Sixty times a year, a robot's foot plate has to be joined to its ankle. Taking the ankle's centre as datum (x across, y back, z up), a cross 47.6 mm long turns about y on two 8 mm journals; the plate's top lies at z = -42, drilled for M5 on its middle line at y = -12, 12, 46 and 60; and two push rods end in ball joints with 6 mm bores, centred 26 mm to each side at y = 78, z = 12, with balls 16 mm wide. The foot carries a 50 kg robot with up to 4 kg in its hands, each rod pulls with up to about 970 N with the shin upright and 1.4 kN with it leaning 45 degrees, the shin's arms come down beside the cross with 26 mm between them, and the screw that forms the rear journal must be reachable from behind with the bracket in place.

Weight comes down at the ankle and the rods pull up at the heel, so this is a short beam with two lugs and a post. I mill it from 7075 plate, in profile from the side.

The lugs are 8.5 mm thick and 50 mm apart inside, which leaves room for the cross and a 1 mm bush flange at each end. Both 10 mm eyes are reamed in line. The part round the ankle is 24 mm wide, less than the gap between the shin's arms.

The heel post widens to 36 mm, which puts the middles of the 16 mm balls at 26 mm. One M6 hole runs across it for both rods.

The base is 12 mm thick. With the shin upright and both rods at their peak it bends at the last screw with 1,940 N x 18 mm, about 77 MPa across the 19 mm beside the hole, well below the alloy's yield. With the shin leaning 45 degrees the rods also pull the post forwards, and full torque bends the base about four times as hard, to some 300 MPa, still below the yield of about 500 MPa. An 8 mm base would reach some 690 MPa there and fail.

A 9 mm hole through the post lets a driver reach the rear journal's screw.

CAD program (build123d, mm):

```python
"""Foot bracket."""

import math
from functools import cache
from build123d import *

FAR = 400  # a cut that runs right through
ANKLE_H = 52
ANKLE_BUSH = (8, 10, 9.5, 15)
FOOT_LUG = (25, 33.5)
BRACKET_X = 12
HEEL_PIN, HEEL_X, HEEL_Y = (78, 12), 18, 62  # the rods' place on the heel post; its half width, and where it begins
SOLE_T, FOOT_PLATE_T, BRACKET_T = 4, 6, 12  # 300 MPa in the bracket's base at full torque with the shin leaning 45 degrees
FOOT_SCREWS = [(0, -12), (0, 12), (0, 46), (0, 60)]


def level(way, at):
    """The sketch plane across an axis ("x": y and z, "y": x and z, "z": x and y), or a given plane moved along its normal."""
    return {"x": Plane.YZ.offset(at), "y": Plane.XZ.offset(-at), "z": Plane.XY.offset(at)}[way] if isinstance(way, str) else way.offset(at)


def outline(*corners):
    """The face inside a band laid anticlockwise round circles (u, v, r); r < 0 is a hollow, and no r a sharp corner."""
    rounds = [(Vector(c[0], c[1]), c[2] if len(c) > 2 else 0) for c in corners]
    if len(rounds) == 1:
        return Face(Wire.make_circle(rounds[0][1], Plane(rounds[0][0])))
    runs, edges = [], []
    for (a, ra), (b, rb) in zip(rounds, rounds[1:] + rounds[:1]):
        way = (b - a).normalized().rotate(Axis.Z, math.degrees(math.asin((ra - rb) / (b - a).length)))
        out = Vector(way.Y, -way.X)
        runs.append((a + out * ra, b + out * rb, way))
    for (start, end, way), (onward, _, _) in zip(runs, runs[1:] + runs[:1]):
        edges.append(Edge.make_line(start, end))
        if (onward - end).length > 1e-6:
            edges.append(Edge.make_tangent_arc(end, way, onward))
    return Face(Wire(edges))


def oblong(u0, u1, v0, v1, r=0):
    return outline((u1 - r, v0 + r, r), (u1 - r, v1 - r, r), (u0 + r, v1 - r, r), (u0 + r, v0 + r, r))


def disc(d, u=0, v=0):
    return outline((u, v, d / 2))


def pad(way, sketch, start, end, mode=Mode.ADD):
    """Extrudes a sketch between two levels."""
    run = level(way, end).origin - level(way, start).origin
    return extrude(level(way, start) * sketch, amount=run.length, dir=run.normalized(), mode=mode)


def pocket(way, sketch, start, end):
    pad(way, sketch, start, end, Mode.SUBTRACT)


def holes(way, spots, d, start, end, mode=Mode.SUBTRACT):
    pad(way, Sketch([disc(d, *spot) for spot in spots]), start, end, mode)


def bore(way, d, start, end):
    holes(way, [(0, 0)], d, start, end)


FOOT_TOP = SOLE_T + FOOT_PLATE_T - ANKLE_H


@cache
def make_foot_bracket():
    (y, z), deck = HEEL_PIN, FOOT_TOP + BRACKET_T
    near, far = FOOT_LUG
    with BuildPart() as bracket:
        pad("x", outline((-far, FOOT_TOP), (y + 9, FOOT_TOP), (y, z, 7.5), (y - 16, deck + 6.5, -6.5), (far + 6.5, deck + 6.5, -6.5), (far, 10), (near, 10),
                         (near - 6.5, deck + 6.5, -6.5), (6.5 - near, deck + 6.5, -6.5), (-near, 10), (-far, 10)), -HEEL_X, HEEL_X)
        for side in (1, -1):
            pocket("x", oblong(-FAR, HEEL_Y, -FAR, FAR), side * BRACKET_X, side * HEEL_X)
        bore("y", ANKLE_BUSH[1], -far, far)
        bore("y", 9, far, y + 10)  # for the driver
        holes("x", [HEEL_PIN], 6, -HEEL_X, HEEL_X)
        holes("z", FOOT_SCREWS, 5, FOOT_TOP, deck + 1)
    return bracket.part


result = make_foot_bracket()
```
